In a drone motor with an outer rotor, 28 magnets need a part that closes their magnetic circuit and holds them to the aluminium bell. The magnets form a ring of 63.94 mm outside diameter and 10 mm height, weigh 21 g and run 0.4 mm from the stator at up to 4,600 rpm. Measured from the bell's shoulder, a 63.96 mm seat on the bell reaches up 2.5 mm, the magnets follow from 2.5 to 12.5 mm, and the fixed motor base begins at 17 mm. Air and some rain pass through the motor. We build 200 motors a year.

Iron has to lead half of each pole's flux round to the next magnet, so this is a plain steel ring. Half a pole is 64π / 56 = 3.6 mm wide. At an assumed 0.7 T, a 1.5 mm wall carries 3.6 x 0.7 / 1.5 = 1.7 T, still below saturation in mild steel. Strength hardly counts: at 4,600 rpm the magnets pull outward with about 150 N in all, which is about 1 MPa in the ring.

The bore is 64 mm and slips over both seat and magnets, with room for adhesive. The outside is 67 mm. At 16 mm height the ring covers the magnets fully and stays 1 mm clear of the base.

It is turned inside and outside from tube in one chucking, so the wall is even and the rotor starts near balance. Black zinc plating keeps off rust.

The part in OpenSCAD (millimetres):

```openscad
// Flux ring.

$fn = 192;

FLUX_D = 67;
FLUX_BORE = 64;
FLUX_Z = [-53, -37];

eps = 0.01;

outer = FLUX_D;
inner = FLUX_BORE;
length = FLUX_Z[1] - FLUX_Z[0];

module ring(outer, inner, length) {
    difference() {
        cylinder(d = outer, h = length);
        translate([0, 0, -eps])
            cylinder(d = inner, h = length + 2 * eps);
    }
}

ring(outer, inner, length);
```
